In a wearable robot's battery, this part takes the current from the free pole of the first and of the last 18650 cell to a protection board lying alongside the cells. Measured from the centre of the cell's end face, the board's near edge is 2.5 mm back along the cell, its far face is 12.1 mm off the cell's axis, and the joint goes on that far face; the next cell's axis is 19 mm to one side, with the opposite pole beside this one. Round a raised pole, the can's rim is the cell's other pole; it lies 1.2 mm behind the pole's face, under a stuck-on insulating ring of 17.5 × 9.5 × 0.3 mm. The part carries 5 A steadily and up to 12 A, the fuse's rating, must join both a flat can bottom and a 6.6 mm raised pole, and is needed 200 times a year.

The tab has to be welded to a steel cell at one end and soldered to a board at the other. Strip steel DC01, 0.3 mm thick and bought nickel-plated, does both: it spot-welds to the can, and the nickel takes solder.

An 8 × 8 mm pad covers the 6.6 mm pole and reaches 4 mm to each side of the axis, well short of the next cell. On a raised pole the tongue crosses the can's rim, with 1.2 - 0.3 = 0.9 mm of air over the insulating ring. The ring must be on before the tab is welded: if the tongue is pushed in there, only the ring keeps it from shorting the cell. From the pad the 6 mm wide tongue runs down past the board's edge and folds through 90 degrees at an inner radius of 0.6 mm, twice the thickness. The folded leg reaches 8 mm back, so 8 - 2.5 = 5.5 mm of it lies on the board for soldering.

The current path is about 15 mm long with a section of 1.8 mm², roughly 1.1 milliohm. At 12 A that makes 0.16 W, which the cell and the board can take up. The blank is cut flat and folded once.

The part in CadQuery (millimetres):

```python
"""Cell end tab."""

import cadquery as cq

BOARD_T = 1.6
HOLDER_H = 21
STRIP_T, STRIP_W, STRIP_R, TONGUE_W, TONGUE_L = 0.3, 8, 0.6, 6, 8
TONGUE_Z = HOLDER_H / 2 + BOARD_T

length = STRIP_W

# The section of the strip
tongue = (
    cq.Workplane("YZ")
    .moveTo(0, STRIP_W / 2)
    .lineTo(0, STRIP_R - TONGUE_Z)
    .tangentArcPoint((-STRIP_R, -TONGUE_Z), relative=False)
    .lineTo(-TONGUE_L, -TONGUE_Z)
    .lineTo(-TONGUE_L, -TONGUE_Z - STRIP_T)
    .lineTo(-STRIP_R, -TONGUE_Z - STRIP_T)
    .tangentArcPoint((STRIP_T, STRIP_R - TONGUE_Z), relative=False)
    .lineTo(STRIP_T, STRIP_W / 2)
    .close()
    .extrude(TONGUE_W / 2, both=True)
)

strip = tongue.union(
    cq.Workplane("XY").box(length, STRIP_T, STRIP_W, centered=(True, False, True))
)

result = strip
```
